Inside a wheelchair's lift actuator, a long lead screw is held by a bearing at one end only. This part steadies the free end and is the last stop for the nut.

- Screw: 18 mm across, with an M6 thread in its end face. An 18 mm washer and an M6 screw are available to hold the part.
- It turns with the screw inside a square aluminium tube, 28 mm inside with raw extruded walls, which slides past it over 270 mm.
- The bronze nut has an 18.1 mm bore and a flat end face 27.4 mm square.
- If a limit switch fails, the nut arrives with up to 2,100 N.
- Little grease reaches it, and it should run quietly.
- 600 a year.

Rubbing on an extruded aluminium wall with little grease calls for a plastic that slides well, so this is a turned acetal ring.

It is 27.4 mm across, which leaves 0.6 mm in the 28 mm tube: enough for the scatter of an extrusion, yet close enough to keep the screw's end from whipping. Chamfers of 1 mm lead it along the walls.

As a stop it overhangs the 18 mm screw all round. The nut meets it on a ring from 18.1 to 25.4 mm, 249 mm², so 2,100 N presses with 8.4 MPa. Behind it the 18 mm washer holds the middle, and the 8 mm thickness is sheared with 4.6 MPa. Acetal bears both. The 6.2 mm bore clears the M6 screw.

The model, in FreeCAD:

```python
"""Tip guide. Steadies the screw's end in the inner tube, and stops the nut."""

import FreeCAD as App
import Part
from FreeCAD import Vector

TUBE_PLAY = 0.6  # across the raw faces of an extrusion, EN 755
ROD = 32
RAM_WALL = 2
ROD_SPIGOT = ROD - 2 * RAM_WALL - TUBE_PLAY
TIP_T = 8

outside = ROD_SPIGOT
bore = 6.2
length = TIP_T
edge = 1

body = Part.makeCylinder(outside / 2, length)
rims = [e for e in body.Edges if isinstance(e.Curve, Part.Circle)]
body = body.makeChamfer(edge, rims)

result = body.cut(Part.makeCylinder(bore / 2, length + 2, Vector(0, 0, -1)))
Part.show(result)
```
